Housing of an indoor bench rotary stage, 200 a year. Datum: underside's centre, z up; faces at ±63.5 mm.
- Bench: M6 on a 101.6 square, outside a 127 platter (z 36) with a 114.4 skirt to z 33.2.
- Spindle bearings: 37 outside, z 8 to 22, on a shim (0.5 as drawn, picked from 0.4 to 1.1 to make up the pair's width tolerance and level the wheel with the worm); 33 nut below. Clamp ring 53 above, cover 54 x 3 below: each four M3 on 45, at 45° and 0°.
- Worm axis: along x, y 34.9, z 28.6. Carrier, 60 long: foot at z 7.5, y 27.9 to 38.9, entering 2.1 further back; M4 from below at x ±14, y 33.4.
- Right face, from worm axis: 10 shaft, M4 (±23, -8.6), (±8, -22.6), 3 mm dowels (±9, -15.6).
- Back face, z 28.6: M4, M8, M3 at x 0, -12, 7.
- Left face: 9 key on worm axis; M3 y ±40, z 19.
Load: 200 N, 14 N m.

Everything here hangs on where the bearings sit relative to the worm, so I want one solid block: 6061 plate, milled in three set-ups, with the left and back faces drilled in a jig. It is 35 mm high, 1 mm under the platter.

A 115 mm pocket gives the skirt 0.3 mm of running gap and leaves 6 mm of wall at the thinnest. In its middle a 53 mm boss holds both bearings in a single 37 mm bore, so they line up. The lip at z 7.5 is open to 34.5 mm for the nut. The boss stops at z 21.8, 0.2 mm below the rings, so that the clamp ring presses on them and not on the boss.

The carrier's bed is 13.5 mm wide, room for the foot and its 2.1 mm slide. Its front wall sets the worm's distance, and round corner reliefs let a square foot seat. A 10.5 mm bore along the worm axis passes both shaft and key. The bench screws' counterbores start 3 mm outside the platter's rim.

The part in CadQuery (millimetres):

```python
"""Base."""

import math
import cadquery as cq

PITCH = {2.5: 0.45, 3: 0.5, 4: 0.7, 5: 0.8, 8: 1.25, 18: 1}  # M18 is a fine thread
CLEAR = {2.5: 2.9, 3: 3.4, 4: 4.5, 5: 5.5}
DRILL_POINT = 140
LEAD_IN = 0.5
BREAK = 0.3
DOWEL_SEAT = 3.02
MODULE = 0.8
TEETH = 72
WORM_PD, WHEEL_PD = 12.2, MODULE * TEETH
BLOCK = 57.2
WORM_Y, WORM_Z = (WORM_PD + WHEEL_PD) / 2, BLOCK / 2
BLOCK_SCREWS = [(-23, -8.6), (23, -8.6), (-8, -22.6), (8, -22.6)]  # from the worm's axis
BLOCK_DOWELS = [(-9, -15.6), (9, -15.6)]
BLOCK_DOWEL_L = 12
BLOCK_TAP = 11
BASE, BASE_H = 127, 35
MOUNT_SQUARE, MOUNT_D, MOUNT_CBORE = 101.6, 6.8, 10.5
MOUNT_DEPTH = 10
POCKET_D, FLOOR_Z, BOSS_D, WALL_HOLE = 115, 15, 53, 10.5
LIP_D, LIP_Z = 34.5, 7.5
RING_PCD, RING_TAP = 45, 7  # screws of retainer and bottom cover
COVER_T = 3
COVER_SUNK = 0.3
COVER_RECESS_D = 54.4
PLATE_Z = 19
PLATE_SCREWS, PLATE_TAP = 80, 6.5  # the spacing of the side plate's screws and the depth of their threads
MAIN_OD = 37
MAIN_W = 7
SHIM_T = 0.5
LOWER_Z = LIP_Z + SHIM_T
UPPER_Z = LOWER_Z + MAIN_W
PAIR_TOP = UPPER_Z + MAIN_W
RETAINER_NIP = 0.2
BOSS_Z = PAIR_TOP - RETAINER_NIP
CARRIER_L = 60
FOOT_FRONT = -7
FOOT_BACK = 4
FOOT_Z = 7.5
LOCK_X, LOCK_Y, LOCK_CBORE, LOCK_CBORE_DEPTH = 14, -1.5, 8, 4.5
WAY_IN = 2.1
BED_L, BED_W, BED_RELIEF = CARRIER_L + 0.1, FOOT_BACK - FOOT_FRONT + WAY_IN + 0.4, 8.4
BED_Y = WORM_Y + FOOT_FRONT + BED_W / 2
SPRING_X = -12
SPRING_PLUG_D = 8
GREASE_X = 7
BACK_HOLES = ((0, 4), (SPRING_X, SPRING_PLUG_D), (GREASE_X, 3))  # place and thread
BACK_TAP = 9


def polar(radius, angle):
    return radius * math.cos(math.radians(angle)), radius * math.sin(math.radians(angle))


def circle_of(pcd, start=0, count=4):
    return [polar(pcd / 2, start + 360 * k / count) for k in range(count)]


def square_of(side):
    return [(sx * side / 2, sy * side / 2) for sx, sy in ((1, 1), (-1, 1), (-1, -1), (1, -1))]


MOUNT_HOLES = square_of(MOUNT_SQUARE)
RETAINER_HOLES, COVER_HOLES = circle_of(RING_PCD, 45), circle_of(RING_PCD)
LOCK_HOLES = [(-LOCK_X, -WORM_Y - LOCK_Y), (LOCK_X, -WORM_Y - LOCK_Y)]  # seen from below
PLATE_HOLES = [(-PLATE_SCREWS / 2, 0), (PLATE_SCREWS / 2, 0)]
RIGHT_FACE = cq.Workplane(cq.Plane((BASE / 2, WORM_Y, WORM_Z), (0, 1, 0), (1, 0, 0)))
LEFT_FACE = cq.Workplane(cq.Plane((-BASE / 2, 0, PLATE_Z), (0, -1, 0), (-1, 0, 0)))
BACK_FACE = cq.Workplane(cq.Plane((0, BASE / 2, WORM_Z), (1, 0, 0), (0, 1, 0)))


def level(z):
    return cq.Workplane("XY", origin=(0, 0, z))


def from_below(z):
    return cq.Workplane(cq.Plane((0, 0, z), (1, 0, 0), (0, 0, -1)))


def point_length(d):
    return d / 2 / math.tan(math.radians(DRILL_POINT / 2))


def core_depth(size, depth):
    return depth + 3 * PITCH[size]


def reaming_drill(d):
    """The stock drill about 0.2 under a reamer."""
    return round((d - 0.2) * 20) / 20


def turned(points):
    """A solid turned about Z from (radius, z) points."""
    return cq.Workplane("XZ").polyline(points).close().revolve(360, (0, 0, 0), (0, 1, 0))


def tap(size, depth):
    core, deep = size - PITCH[size], core_depth(size, depth)
    return turned([
        (0, 0),
        (size / 2, 0),
        (size / 2, -depth),
        (core / 2, -depth),
        (core / 2, -deep),
        (0, -deep - point_length(core)),
    ])


def ream(d, depth):
    core = reaming_drill(d)
    return turned([
        (0, 0),
        (d / 2 + BREAK, 0),
        (d / 2, -BREAK),
        (d / 2, -depth),
        (core / 2, -depth),
        (core / 2, -depth - 1),
        (0, -depth - 1 - point_length(core)),
    ])


def at(face, points, tool):
    """The tool at each of the points on a face."""
    solid = tool.val()
    return face.pushPoints(points).eachpoint(lambda loc: solid.moved(loc), True)


base = (
    cq.Workplane("XY")
    .box(BASE, BASE, BASE_H, centered=(True, True, False))
    .copyWorkplane(level(BASE_H))
    .circle(POCKET_D / 2)
    .cutBlind(FLOOR_Z - BASE_H)
    .pushPoints(MOUNT_HOLES)
    .cboreHole(MOUNT_D, MOUNT_CBORE, MOUNT_DEPTH)
)

# Bearing boss: one bore for both main bearings, on a lip
bearing_bore = turned([
    (0, 0),
    (LIP_D / 2, 0),
    (LIP_D / 2, LIP_Z),
    (MAIN_OD / 2, LIP_Z),
    (MAIN_OD / 2, BOSS_Z - LEAD_IN),
    (MAIN_OD / 2 + LEAD_IN, BOSS_Z),
    (0, BOSS_Z),
])
base = (
    base.union(level(FLOOR_Z).circle(BOSS_D / 2).extrude(BOSS_Z - FLOOR_Z))
    .cut(bearing_bore)
    .cut(at(level(BOSS_Z), RETAINER_HOLES, tap(3, RING_TAP)))
)

# Bed and screws of the worm carrier, and the threads behind it
x, y, r = BED_L / 2, BED_W / 2, BED_RELIEF / 2
bed = (
    cq.Workplane("XY", origin=(0, BED_Y, FLOOR_Z))
    .moveTo(x, -y)
    .lineTo(x, y)
    .threePointArc((x - r, y + r), (x - 2 * r, y))
    .lineTo(-x + 2 * r, y)
    .threePointArc((-x + r, y + r), (-x, y))
    .lineTo(-x, -y)
    .threePointArc((-x + r, -y - r), (-x + 2 * r, -y))
    .lineTo(x - 2 * r, -y)
    .threePointArc((x - r, -y - r), (x, -y))
    .close()
    .extrude(FOOT_Z - FLOOR_Z)
)
base = (
    base.cut(bed)
    .copyWorkplane(from_below(0))
    .pushPoints(LOCK_HOLES)
    .cboreHole(CLEAR[4], LOCK_CBORE, LOCK_CBORE_DEPTH)
)
for place, size in BACK_HOLES:
    base = base.copyWorkplane(BACK_FACE).pushPoints([(place, 0)]).hole(size, BACK_TAP)

# Recess of the bottom cover
base = (
    base.copyWorkplane(from_below(0))
    .circle(COVER_RECESS_D / 2)
    .cutBlind(-(COVER_SUNK + COVER_T))
    .cut(at(from_below(COVER_SUNK + COVER_T), COVER_HOLES, tap(3, RING_TAP)))
)

# The drive shaft's way in, a key's way to the bearing plug, and the fixings of block and side plate
base = (
    base.copyWorkplane(RIGHT_FACE)
    .hole(WALL_HOLE)
    .cut(at(RIGHT_FACE, BLOCK_SCREWS, tap(4, BLOCK_TAP)))
    .cut(at(RIGHT_FACE, BLOCK_DOWELS, ream(DOWEL_SEAT, BLOCK_DOWEL_L / 2)))
    .cut(at(LEFT_FACE, PLATE_HOLES, tap(3, PLATE_TAP)))
)

result = base
```
